The front ends of a floor grinder's two side plates need tying together, and the tie also carries the transport wheel and a lifting eye. Measure x from the machine's middle, y forward from the wheel axle and z from the floor.

- The side plates' arms have their inner faces at x = ±184, end at y = 835 and stand from z = 362 to 440.
- A 60 mm square socket for the transport wheel's arm joins the front at x = 0, y = 900, z = 401.
- A 40 mm round boss for the eye stands on top at x = 0, y = 892.5, z = 440.
- Behind, the motor's terminal box is 130 wide and reaches y = 855 when the head tilts.

The castor pushes up with 1.5 kN, at most 645 mm ahead of the socket's face. The eye lifts 1.8 kN. It works in wet slurry. We need 120 a year.

The castor's push is the hard case: 1,500 × 0.645 = 970 N m, which twists the tie between the two arms. Shared by both sides, that is 485 N m in a flat section. A 78 × 15 mm plate sees about 95 MPa in torsion, which S355 carries with more than twice in hand.

I laser-cut one strip, 78 mm high to match the arms, and bend it twice by about 30 degrees. The middle stands at y = 900, clear of the terminal box, and keeps about 89 mm of flat for the 60 mm socket. The inside bend radius is 35 mm, which is tight for 15 mm S355: the usual least for a right-angle bend is about 36 mm across the rolling direction and 40 mm along it. These bends turn only 30 degrees, and I nest the strip lengthwise with the rolling, so that both bend lines run across it.

The ends are cut square to the strip. Each meets its arm at the front edge and leaves a 30 degree wedge open behind, which takes the weld without a separate bevel. Powder coating follows once the frame is welded.

The model, in CadQuery:

```python
"""Nose. x and y are the machine's; z = 0 is the strip's lower edge, 362 mm above the floor."""

import math
import cadquery as cq

FRAME_X = 184
ARM_Z = (362, 440)
NOSE_Y = 900
NOSE = [(FRAME_X, 828), (58, NOSE_Y), (-58, NOSE_Y), (-FRAME_X, 828)]
NOSE_T, NOSE_BEND = 15, 35

(end_x, end_y), (bend_x, bend_y) = NOSE[:2]
slope = math.atan2(bend_y - end_y, end_x - bend_x)
inner_end = (end_x - NOSE_T * math.sin(slope), end_y - NOSE_T * math.cos(slope))
inner_bend = (bend_x - NOSE_T * math.tan(slope / 2), bend_y - NOSE_T)
inside = [(-inner_end[0], inner_end[1]), (-inner_bend[0], inner_bend[1]), inner_bend, inner_end]

nose = cq.Workplane("XY").polyline(NOSE + inside).close().extrude(ARM_Z[1] - ARM_Z[0])

# NOSE_BEND is the inside radius of the bent sheet
nose = nose.edges("|Z").edges(">>Y[-2]").fillet(NOSE_BEND)
nose = nose.edges("|Z").edges(">Y").fillet(NOSE_BEND + NOSE_T)

result = nose
```
